- Closes one end of a permanent-magnet rotor and supplies the metal that is taken away when the rotor is balanced.
- Fits on a steel stub at the hub's end, 56.08 mm diameter and 6 mm long, against a 74 mm shoulder whose root has a 0.4 mm radius.
- The magnets beside it are 82.8 mm across. A glass band is wound over magnets and plate together, so the plate may not stand out.
- 3,000 rpm; the rotor may reach 130 °C, and the plate must stay tight.
- It ends 3 mm from strong magnets: it should neither short their ends nor leave chips that cling to them.
- One at each end of the rotor, 800 a year.

Beside the magnets the plate has to be non-magnetic, and for balancing it should be heavy. Brass is both: a drilled hole removes three times the mass that it would in aluminium, and the chips don't cling.

It is a plain ring turned from bar, 82.7 mm outside, 56 mm bore and 6 mm thick. The outside is 0.1 mm under the magnets, so the band runs on almost level from them. The 13 mm of radial width is left whole for the balancing drill.

The press fit has 0.08 mm. Brass outgrows steel by 56 x 8e-6 x 110 = 0.05 mm at 130 °C, so about 0.03 mm is left to hold it. Chamfers of 0.5 mm on both ends of the bore clear the root of the stub and let the plate go on either way round.

The part in build123d (millimetres):

```python
"""Balance plate."""

from build123d import *

LEAD = 0.5  # lead-in chamfer
STATOR_BORE = 85
AIR_GAP, BAND_T = 0.6, 0.5
MAGNET_D = STATOR_BORE - 2 * (AIR_GAP + BAND_T)
BALANCE_D = MAGNET_D - 0.1
BALANCE_BORE = 56
BALANCE_T = 6


def half_section(*corners):
    """A turned outline through (r, z); "C" or "R" and a size after a corner break it."""
    with BuildSketch(Plane.XZ) as section:
        with BuildLine():
            Polyline(*[c[:2] for c in corners], close=True)
        make_face()
        for r, z, *edge in corners:
            if edge:
                (chamfer if edge[0] == "C" else fillet)(section.vertices().sort_by_distance((r, z, 0))[0], edge[1])
    return section.sketch


def ring_section(d, bore, length):
    return half_section((bore / 2, 0, "C", LEAD), (d / 2, 0), (d / 2, length), (bore / 2, length, "C", LEAD))


with BuildPart() as plate:
    revolve(ring_section(BALANCE_D, BALANCE_BORE, BALANCE_T), Axis.Z)

result = plate.part
```
